The top of a hand pump's sleeve needs a screw-on head that holds the piston. Users unscrew it to draw the piston out for cleaning.

Datum: the sleeve's shoulder, 54.6 mm across, and its axis.
- **Sleeve:** M49 × 1.5 outside thread, 11 mm high above the shoulder. The head must tighten on the shoulder.
- **Calibration screw:** M8 × 1, on the axis, carrying the piston. At mid setting its flange is 5 mm below the datum and its top 12.5 mm above. It moves 1.5 mm each way; the head must stop it at the top.
- **Locking cover:** a disc of 19.5 × 1.3 mm, centred 5.5 mm off the axis, to lie flush and unable to turn. Two snap legs, 9.5 mm off the axis on the same side, measure 4.4 mm over their outsides and 2.4 mm in width. They catch 2.6 mm below the disc.

The piston pushes and pulls with 30 N. Tightening takes 0.6 N m by hand. Steam at 121 °C and reagent splashes apply. 20,000 a year.

Two threads on one axis join the sleeve to the piston, so I mould them together in PP, on two unscrewing cores, one inside the other.

The outer skirt carries the M49 thread. Its ceiling is at least 1 mm above the sleeve's end, so the head always tightens on the shoulder and the piston's height repeats after cleaning. The skirt is 55 mm across, with 24 shallow flutes. At that width, 0.6 N m takes 600/55 = 11 N from each side of the hand.

A central boss with 2.5 mm of wall holds the calibration screw. It reaches 3.5 mm below the datum, exactly 1.5 mm above the screw's flange, and so ends the upward adjustment. The thread is 17.7 mm long, and about 16 mm of it is filled at mid setting, which keeps the piston upright.

The cover's recess is 19.8 mm wide, 1.3 mm deep and 5.5 mm off centre. A window of 3 × 4.4 mm lets the legs through to catch beneath the top, about 2.5 mm thick there. It lies 4 mm from the disc's centre, so the legs also keep the disc from turning.

The model, in CadQuery:

```python
"""Piston seat."""

import math
import cadquery as cq

PLAY = 0.3  # moulded running fits, on the diameter
FLUTES = 24
SLEEVE_THREAD = 11
THREAD_D = 49
SEAT_R = 27.5
SEAT_H = 15.5
SEAT_CEILING = 12.5
DISC_D = 19.5
DISC_T = 1.3
DISC_X = 5.5
PRY_X = 9.5
LEG_OUT = 2.2
LEG_HALF = 1.2
ADJUST_D = 8
ADJUST_DROP = 3.5


def outline(points):
    """A sketch through (x, y) or (x, y, corner radius) points."""
    corners = [p[:2] for p in points]
    sketch = cq.Sketch().polygon([*corners, corners[0]])
    for x, y, *radius in points:
        if radius:
            sketch = sketch.reset().vertices(cq.NearestToPointSelector((x, y, 0))).fillet(*radius)
    return sketch.reset()


def spin(*points):
    """Revolves an outline of (radius, height) points."""
    return cq.Workplane("XZ").placeSketch(outline(points)).revolve(360, (0, 0, 0), (0, 1, 0))


def flutes(body, count, radius, low, high):
    """Grip scoops, whose floors run from the (r, z) point low through high."""
    dr, dz = high[0] - low[0], high[1] - low[1]
    scoop = (
        cq.Workplane(cq.Plane(origin=(low[0], 0, low[1]), xDir=(dz, 0, -dr), normal=(dr, 0, dz)))
        .center(radius, 0)
        .circle(radius)
        .extrude(math.dist(low, high) + 1)
    )
    for i in range(count):
        body = body.cut(scoop.rotate((0, 0, 0), (0, 0, 1), i * 360 / count))
    return body


boss = ADJUST_D / 2 + 2.5
part = spin(
    (THREAD_D / 2, 0),
    (SEAT_R, 0, 0.5),
    (SEAT_R - 1.4, SEAT_H - 0.8, 2.5),
    (DISC_X + DISC_D / 2 + 4, SEAT_H, 60),
    (ADJUST_D / 2, SEAT_H),
    (ADJUST_D / 2, -ADJUST_DROP),
    (boss, -ADJUST_DROP),
    (boss + 0.3, SEAT_CEILING - 1, 0.8),
    (THREAD_D / 2 - 1, SEAT_CEILING),
    (THREAD_D / 2, SLEEVE_THREAD + 0.3),
)
part = part.cut(
    cq.Workplane("XY", origin=(DISC_X, 0, SEAT_H)).circle((DISC_D + PLAY) / 2).extrude(-DISC_T)
)
# The calibration cover's legs snap through this window
part = part.cut(
    cq.Workplane("XY", origin=(PRY_X, 0, SEAT_H))
    .rect(2 * LEG_HALF + 0.6, 2 * LEG_OUT)
    .extrude(-SEAT_H / 2)
)
part = flutes(part, FLUTES, 3, (SEAT_R - 0.25, 1.5), (SEAT_R - 2.1, SEAT_H))

result = part
```
